Every motor-driven finger and thumb joint of our prosthetic hand turns on two bearings: twelve in a hand, 1,800 a year.

Measure from the middle of the joint's axle. A bronze worm wheel ends at 2.5 mm. The aluminium housing's cheek spans 2.75 to 5.5 mm and has a 9 mm hole. The finger's fork begins at 5.7 mm. A stainless journal, 7.46 mm across, is pushed in from outside after the bearing is in place.

When the joint's overload clutch slips, the gear and the finger together put about 300 N on each bearing. The joint swings through 105° at up to 108°/s, some 500 times a day, in grease. Wheel and fork must stay centred sideways without rubbing on the aluminium.

The motion is slow, greased and back and forth, and there are under 3 mm of cheek to work in, too little for a ball bearing with any capacity. So it is a plain bush, turned from phosphor bronze, which runs well on stainless.

The outside is 9.04 mm, a firm press fit in the 9 mm hole. The journal needs 0.04 mm in a 7.5 mm bore, but pressing closes the bore of so thin a bush by about 0.025 mm: a bore turned to 7.5 mm would leave the journal about 0.015 mm, which tolerances can use up, and the joint might bind. The bore is therefore turned to 7.4 mm, and both bushes of a joint are reamed in line to 7.5 mm once they are in the housing, before the gear goes in. The journal bears on 2.4 mm of its length, so the pressure is 300 / (7.5 x 2.4) = 17 MPa, low for bronze.

The bush is 3 mm long, from 2.6 to 5.6 mm, so it stands out of the cheek at both ends. Its inner end guides the wheel and its outer end the fork, each with 0.1 mm of play, and neither touches the housing. That saves separate thrust washers.

The inner end is tapered outside, to start the press straight, and the bore is flared at the outer end, where the journal comes in.

The part in build123d (millimetres):

```python
"""Axle bush. Pressed into the housing, then reamed; its ends guide the wheel and the fork."""

import math
from build123d import *

WHEEL_WIDTH = 5
BUSH_D, BUSH_BORE, SIDE_PLAY, LEAD_IN = 9, 7.5, 0.1, 0.3
REAMING = 0.1  # the bore is turned so much smaller, and reamed to BUSH_BORE in the housing
FORK_IN = 5.7


def outline(corners, plane=Plane.XY):
    """A face through corners (u, v) or (u, v, radius)."""
    points, runs = [Vector(*c[:2]) for c in corners], []
    for k, (corner, p) in enumerate(zip(corners, points)):
        a, b = (points[k - 1] - p).normalized(), (points[(k + 1) % len(points)] - p).normalized()
        if len(corner) < 3:
            runs.append([p])
            continue
        half = math.radians(a.get_angle(b)) / 2
        back = corner[2] / math.tan(half)
        runs.append([p + a * back, p + (a + b).normalized() * (corner[2] / math.sin(half) - corner[2]), p + b * back])
    edges = []
    for run, following in zip(runs, runs[1:] + runs[:1]):
        if len(run) == 3:
            edges.append(Edge.make_three_point_arc(*run))
        if (run[-1] - following[0]).length > 1e-6:
            edges.append(Edge.make_line(run[-1], following[0]))
    face = Face(Wire(edges))
    return plane * (face if face.normal_at().Z > 0 else -face)


def half_section(profile):
    """The face that a lathe piece is revolved from: (radius, z) or (radius, z, corner radius)."""
    return outline(profile, Plane.XZ)


WHEEL_HALF = WHEEL_WIDTH / 2
BUSH_R, BUSH_IN, BUSH_OUT = BUSH_D / 2 + 0.02, WHEEL_HALF + SIDE_PLAY, FORK_IN - SIDE_PLAY
TURNED_R = (BUSH_BORE - REAMING) / 2
AXLE_BUSH = [(TURNED_R, BUSH_IN), (BUSH_R - 0.15, BUSH_IN), (BUSH_R, BUSH_IN + LEAD_IN), (BUSH_R, BUSH_OUT - 0.1), (BUSH_R - 0.1, BUSH_OUT), (BUSH_BORE / 2 + 0.15, BUSH_OUT),
             (TURNED_R, BUSH_OUT - LEAD_IN - REAMING)]  # once reamed, the flare is LEAD_IN deep

with BuildPart() as bush:
    revolve(half_section(AXLE_BUSH), Axis.Z)

result = bush.part
```
